Please design the fixed base of a floor-mounted robot arm, 500 a year. Heights are from its mounting face, positions from the slewing axis.

- Below: a floor plate with eight M20 threads at (±242, ±186) and (±186, ±242).
- Slewing reducer: seats at 135 on a 180 pilot, with twelve M16 on a 340 circle, three groups 120° apart, each at ±5° and ±15°. Its 450 body turns above 147, and its 520 flange above 238. One group is straight behind. Old grease comes down through the seat 175 to the right of the axis, and must be led out on that side.
- Cable pipe on the axis: 80 spigot, flange seat at 140, four M6 on a 97 circle.
- Connector panel, 270 x 170, upright, 515 behind the axis, its middle at 98. Six M6 hold it, at 0 and ±124 across, 74 above and below the middle. Its cables run to the pipe, through a clamp under the deck with two M6, 210 behind the axis at ±45; earth and screens need bare metal.
- A 40 wide stop arm hinged on the turret, 35° either way, must be caught at the back. It passes radius 292 to 322, down to 208.
- A gauge for the slewing zero enters a reamed 6 mm hole at 211, radius 274, 95° to the left of straight ahead.

Loads: 20 kN m tilting, 9.8 kN m twisting. Coolant mist.

The base has to be stiff, heavy and hollow, so it is sand cast in iron, foot down on its core, then faced and drilled.

The reducer sits on a deck 32 mm thick, which gives its M16 screws 31 mm of thread. Tilting pulls the worst of them with 2 x 20 / (12 x 0.17) = 20 kN. The foot is about 548 square and 40 thick; its worst M20 sees about 16 kN, when the arm tilts toward a corner.

A collar rises round the reducer to 235. That leaves 3 mm under the turning flange, and its 472 bore leaves 11 mm round the body. But the collar is a cup, open to the mist through the gap under the flange. Without a drain, coolant gathers on its floor at 138, and 9 mm of it reaches the turning body and its seal. So a 10 mm hole leads out of the cup through the right wall. Its middle is at 137, low enough to empty the ring round the reducer's foot too, which is faced down to 135. It lies 40 ahead of the grease outlet, to keep coolant off that. The side walls are about 24 thick.

At the back a hollow box carries the panel and leads the cables under the deck to the pipe. Three bosses under the deck are faced and left bare for earth, panel strap and screens. A rib 30 wide at its top, 232 high, catches the stop arm. Its flanks lean to meet the arm as it swings aside.

The part in CadQuery (millimetres):

```python
"""Base."""

import math
import cadquery as cq

PITCH = {6: 1, 10: 1.5}
TAP_DRILL = {6: 5, 10: 8.5, 16: 14}


def polar(radius, angle):
    return radius * math.cos(math.radians(angle)), radius * math.sin(math.radians(angle))


def circle(d, count, first=0):
    return [polar(d / 2, first + 360 * k / count) for k in range(count)]


def groups(d, first, offsets):
    """Three like groups of screws, which stand between a reducer's cranks."""
    return [polar(d / 2, first + 120 * k + offset) for k in range(3) for offset in offsets]


def grid(xs, ys):
    return [(x, y) for x in xs for y in ys]


STOCK = 3  # on the castings' machined faces
DRAFT = 2
PLAY = 0.04  # of bushes, and of pilots in their H7 bores
J1_CARRIER_SPOTS = groups(340, 60, (-15, -5, 5, 15))
J1_DRAIN_R, J1_DRAIN_SPOTS = 175, [(0, 119)]  # the old grease leaves through carrier and deck, on the base's right
FOOT, FOOT_H = 274, 40  # half the width
FOOT_SPOTS = [(sx * x, sy * y) for x, y in ((242, 186), (186, 242)) for sx in (1, -1) for sy in (1, -1)]
BLOCK, BLOCK_CORNER, BLOCK_H = 265, 124, 186
COLLAR_D, COLLAR_H = 520, 235
CUP_DRAIN_SPOTS = [(40, 137)]  # coolant leaves the collar's cup on the right, ahead of the grease outlet; the hole reaches the ring faced round the reducer
DECK_Z = (103, 135)
TERMINAL_X, TERMINAL_Y, TERMINAL_H = -515, 156, 198
BASE_WALL = 16
STOP_RIB_X, STOP_RIB_TOP, STOP_RIB_W, PAWL_SWING = (-335, -250), 232, 30, 35
ZERO_BOSS_ANGLE, ZERO_BOSS_R = 95, 274
TERMINAL_POST, TERMINAL_RIBS_X = (-440, 128, 232), (-365, -420)  # the post stays under the collar, which lies on the mill's table
PANEL_Z = 98
PANEL_SIZE = (270, 170)
PANEL_WINDOW = (226, 124)
PANEL_SPOTS = grid((-124, 0, 124), (-74, 74))
PIPE_SPOTS = circle(97, 4, 45)
BASE_CLAMP_X = -210  # in service an angled key reaches it through the panel's window
LOOM_CLAMP_SPOTS = [(-45, 0), (45, 0)]
EARTH_SPOTS, EARTH_BOSS_D, EARTH_Z = {"earth": (-200, -76), "bond": (-200, 106), "screens": (-200, 76)}, 22, 97


def oblong(x0, x1, y0, y1, radius):
    centre = ((x0 + x1) / 2, (y0 + y1) / 2)
    return cq.Sketch().push([centre]).rect(x1 - x0, y1 - y0).reset().vertices().fillet(radius)


def octagon(half, corner, radius):
    points = [(half, corner), (corner, half), (-corner, half), (-half, corner),
              (-half, -corner), (-corner, -half), (corner, -half), (half, -corner)]
    return cq.Sketch().polygon([*points, points[0]]).vertices().fillet(radius)


def centred(size, radius):
    return oblong(-size[0] / 2, size[0] / 2, -size[1] / 2, size[1] / 2, radius)


def spun(profile, x=0, y=0):
    """A solid of revolution about an upright axis, from corners (diameter, z)."""
    points = [(d / 2, z) for d, z in profile]
    return cq.Workplane("XZ", origin=(x, y, 0)).polyline(points).close().revolve(360, (0, 0), (0, 1))


def prism(section, z0, z1, edge=0, draft=0):
    """An outline drawn from z0 to z1; edge rounds it at z1."""
    solid = cq.Workplane("XY", origin=(0, 0, z0)).placeSketch(section).extrude(z1 - z0, taper=draft)
    return solid.faces(">Z").edges().fillet(edge) if edge else solid


def drilled(workplane, spots, steps, drill, way=-1):
    """Holes of steps (diameter, depth) that end in the drill's point."""
    profile, start = [(0, 0)], 0
    for d, depth in steps:
        profile += [(d, way * start), (d, way * depth)]
        start = depth
    profile.append((0, way * (start + drill / 2 / math.tan(math.radians(59)))))
    hole = spun(profile).val()
    return workplane.pushPoints(spots).eachpoint(lambda loc: hole.moved(loc), True)


def tapped(workplane, spots, m, thread, way=-1, depth=None):
    depth = depth or thread + 3 * PITCH[m]
    return drilled(workplane, spots, [(m, thread), (TAP_DRILL[m], depth)], TAP_DRILL[m], way)


def level(z):
    return cq.Workplane("XY", origin=(0, 0, z))


def stop_rib_section(drop):
    """The rib's flanks lean as the swung pawl does."""
    half = STOP_RIB_W / 2 + drop * math.tan(math.radians(PAWL_SWING))
    return grid([STOP_RIB_X[0] - drop / 10], (half, -half)) + grid([STOP_RIB_X[1]], (-half, half))


def base_skin():
    skin = prism(oblong(-FOOT, FOOT, -FOOT, FOOT, 100), -STOCK, FOOT_H, 5, DRAFT)
    skin = skin.union(prism(octagon(BLOCK, BLOCK_CORNER, 20), -STOCK, BLOCK_H, 8, 1.2))
    skin = skin.union(prism(oblong(TERMINAL_X + 2, -150, -TERMINAL_Y, TERMINAL_Y, 20), -STOCK, TERMINAL_H, 10, 1.2))
    collar = spun([(0, BLOCK_H - 30), (COLLAR_D + 1, BLOCK_H - 30), (COLLAR_D - 3, COLLAR_H), (0, COLLAR_H)])
    skin = skin.union(collar.faces(">Z").edges().fillet(8))
    skin = skin.union(
        cq.Workplane("YZ", origin=(TERMINAL_X, 0, PANEL_Z))
        .placeSketch(centred((PANEL_SIZE[0] + 4, PANEL_SIZE[1] + 4), 12))
        .extrude(18)
    )
    skin = skin.union(
        level(STOP_RIB_TOP)
        .polyline(stop_rib_section(0)).close()
        .workplane(offset=-40)
        .polyline(stop_rib_section(40)).close()
        .loft(combine=True)
    )
    zero_boss = prism(oblong(245, ZERO_BOSS_R + 4, -22, 22, 8), -STOCK, COLLAR_H - 10, 2, 1.2)
    skin = skin.union(zero_boss.rotate((0, 0, 0), (0, 0, 1), ZERO_BOSS_ANGLE))
    x, y, top = TERMINAL_POST
    post = spun([(0, TERMINAL_H - 8), (30, TERMINAL_H - 8), (26, top), (0, top)], x, y)
    skin = skin.union(post.faces(">Z").edges().fillet(4))
    for x in TERMINAL_RIBS_X:
        skin = skin.union(prism(oblong(x - 11, x + 11, -TERMINAL_Y - 6, TERMINAL_Y + 6, 8), -STOCK, TERMINAL_H - 11, 2, 1.2))
    return skin


def base_room():
    room = prism(octagon(BLOCK - 24, BLOCK_CORNER - 10, 30), -40, DECK_Z[0], 12)
    cup = spun([(0, 90), (72, 90), (74, 143), (186, 143), (188, 138), (470, 138), (472, 240), (468, 280), (0, 280)])
    room = room.union(cup.edges().filter(lambda e: e.geomType() == "CIRCLE" and abs(e.radius() - 235) < 0.1).fillet(6))
    room = room.union(prism(oblong(TERMINAL_X + 22, -260, BASE_WALL + 4 - TERMINAL_Y, TERMINAL_Y - BASE_WALL - 4, 16), -40, TERMINAL_H - BASE_WALL, 10))
    room = room.union(prism(oblong(-300, -150, -110, 110, 16), -40, DECK_Z[0] - 3, 10))
    room = room.union(
        cq.Workplane("YZ", origin=(TERMINAL_X - 30, 0, PANEL_Z))
        .placeSketch(centred(PANEL_WINDOW, 16))
        .extrude(70)
    )
    boss = [(0, EARTH_Z - STOCK), (EARTH_BOSS_D, EARTH_Z - STOCK), (EARTH_BOSS_D + 4, DECK_Z[0] + 1), (0, DECK_Z[0] + 1)]
    for x, y in EARTH_SPOTS.values():
        room = room.cut(spun(boss, x, y))
    return room


piece = base_skin().cut(base_room())

# milled and bored faces
piece = piece.cut(prism(oblong(-575, 310, -290, 290, 25), -STOCK, 0))
spigot = 180 - PLAY
piece = piece.cut(spun([(0, 101), (80, 101), (80, 139), (82, 140), (spigot, 140), (spigot, 135),
                        (420, 135), (420, 140), (200, 140), (200, 143), (0, 143)]))
piece = piece.cut(level(EARTH_Z - STOCK).pushPoints(list(EARTH_SPOTS.values())).circle(EARTH_BOSS_D / 2 + 4).extrude(STOCK))

# holes
right = cq.Workplane("XZ", origin=(0, 2 - BLOCK, 0))
panel = cq.Workplane("YZ", origin=(TERMINAL_X, 0, PANEL_Z))
# with an axis at zero, a gauge's two pins enter such a hole in each of its links
zero = cq.Workplane(cq.Plane((*polar(ZERO_BOSS_R, ZERO_BOSS_ANGLE), 211), (0, 0, 1), (*polar(1, ZERO_BOSS_ANGLE), 0)))
for holes in (
    drilled(level(FOOT_H), FOOT_SPOTS, [(32, 2), (22, FOOT_H + STOCK)], 22),
    drilled(level(DECK_Z[1]), J1_CARRIER_SPOTS, [(16, 32)], TAP_DRILL[16]),
    tapped(level(140), PIPE_SPOTS, 6, 14),
    tapped(panel, PANEL_SPOTS, 6, 12, way=1),
    tapped(level(DECK_Z[0]), [(BASE_CLAMP_X, y) for y, _ in LOOM_CLAMP_SPOTS], 6, 12, way=1),
    tapped(level(EARTH_Z), list(EARTH_SPOTS.values()), 6, 14, way=1),
    drilled(level(DECK_Z[1]), [(0, -J1_DRAIN_R)], [(8, 20)], 8),
    tapped(right, J1_DRAIN_SPOTS, 10, 14, depth=94),
    drilled(right, CUP_DRAIN_SPOTS, [(10, 60)], 10),
    drilled(zero, [(0, 0)], [(6, 9)], 6),
):
    piece = piece.cut(holes)

result = piece
```
